Inside a solvent cabinet, six valves and a pulsation damper need a shelf between two upright stainless walls 616 apart. Take x from the left wall, y back from the cabinet's front.

- Valves, bases 76 square: x 56, 162, 268, 364, 470, 561, all at y 603. Each has M5 screws at (-32, -32) and (32, 32) from its middle, driven from above.
- Damper, base 152 × 120: x 266, y 385. M5 screws at (-68, -35) and (68, 35). A pipe connector is screwed in from below on its axis and needs 55 clear. Four M8 bolt tips, at ±47 both ways, end level with the shelf's top and may stand slightly proud.

The load is about 100 N, with pump pulsation. A riser limits the front edge to y 315 or more; keep the rear edge within y 720. Nobody can reach nuts underneath. Vapour and drips. 60 a year.

With no access below, the shelf itself must hold the screws. I take 3 mm 304, laser cut, with tapped M5 holes: nearly four turns of thread each. It is welded to both walls.

The shelf runs from y 325, the front of the damper's base, to y 660, which leaves 19 behind the valve bases. Front and rear edges fold down 25. Taken as simply supported, a flat plate would sag about 2 mm under 100 N over 616. The lips raise its stiffness some thirty times and bring that below 0.1 mm, which keeps the pipe joints in line.

A 60 hole under the damper passes the connector. Four 10 mm holes give the M8 bolt tips room, so the damper sits on its base and not on its bolts. The front pair lies only 2 mm clear of the bend. Folding may pull these two a few tenths out of round, which does no harm with 1 mm of room round each tip, so they are laser cut with the rest.

The model, in OpenSCAD:

```openscad
// Valve shelf. Here x runs from the cabinet's left side, 246 left of the wall that the brief measures from; z = 0 is the shelf's top.

$fn = 96;

MODULE_W = 864;
MODULE_D = 762;
SHEET = 2;
PLATE = 3;
PARTITION_X = 244;
WET_LEFT = PARTITION_X + SHEET;
WET_RIGHT = MODULE_W - SHEET;
SHELF_Y = [325, 660];
SHELF_LIP = 25;
END_L = 26;
CONNECTOR_L = 36;
LEG = 42;
NIPPLE = 22;
SHORT = 64;
VALVE_W = 62;
VALVE_SCREWS = [[-32, -32], [32, 32]];
VALVE_REACH = VALVE_W / 2 + CONNECTOR_L;
DAMPER_SCREWS = [[-68, -35], [68, 35]];
DAMPER_BOLTS = [for (x = [-47, 47], y = [-47, 47]) [x, y]];
BOLT_TIP_HOLE = 10;
TEE_PITCH = 2 * LEG + NIPPLE;
WASTE_X = 807;
HEADER_X = [for (k = [0:2]) 302 + k * TEE_PITCH];  // valves to two tools and back to the drum
DRUM_X = [for (k = [0:1]) 716 - k * TEE_PITCH];
SHELF_VALVE_X = concat(HEADER_X, DRUM_X, [WASTE_X]);
SHELF_VALVE_Y = MODULE_D - SHEET - END_L - SHORT - VALVE_REACH;
DAMPER_X = 512;
DAMPER_Y = 385;
eps = 0.01;

// Upright holes from z downward.
module holes(d, places, z, depth) {
    for (p = places)
        translate([p[0], p[1], z - depth - eps])
            cylinder(d = d, h = depth + 2 * eps);
}

function shifted(places, by) = [for (p = places) p + by];

// A rectangle with its two top corners rounded.
module round_top(span, bottom, top, r) {
    hull() {
        translate([span[0], bottom])
            square([span[1] - span[0], eps]);
        for (x = [span[0] + r, span[1] - r])
            translate([x, top - r])
                circle(r);
    }
}

// A sheet with both edges folded down, bent with an inside radius of PLATE.
module shelf_section(span, lip) {
    difference() {
        round_top(span, -lip, 0, 2 * PLATE);
        round_top([span[0] + PLATE, span[1] - PLATE], -lip - 1, -PLATE, PLATE);
    }
}

difference() {
    translate([WET_LEFT, 0, 0])
        rotate([90, 0, 90])
            linear_extrude(WET_RIGHT - WET_LEFT)
                shelf_section(SHELF_Y, SHELF_LIP);

    for (x = SHELF_VALVE_X)
        holes(5, shifted(VALVE_SCREWS, [x, SHELF_VALVE_Y]), 0, PLATE);
    holes(5, shifted(DAMPER_SCREWS, [DAMPER_X, DAMPER_Y]), 0, PLATE);
    holes(60, [[DAMPER_X, DAMPER_Y]], 0, PLATE);
    holes(BOLT_TIP_HOLE, shifted(DAMPER_BOLTS, [DAMPER_X, DAMPER_Y]), 0, PLATE);  // room for the tips of the damper's bolts
}
```
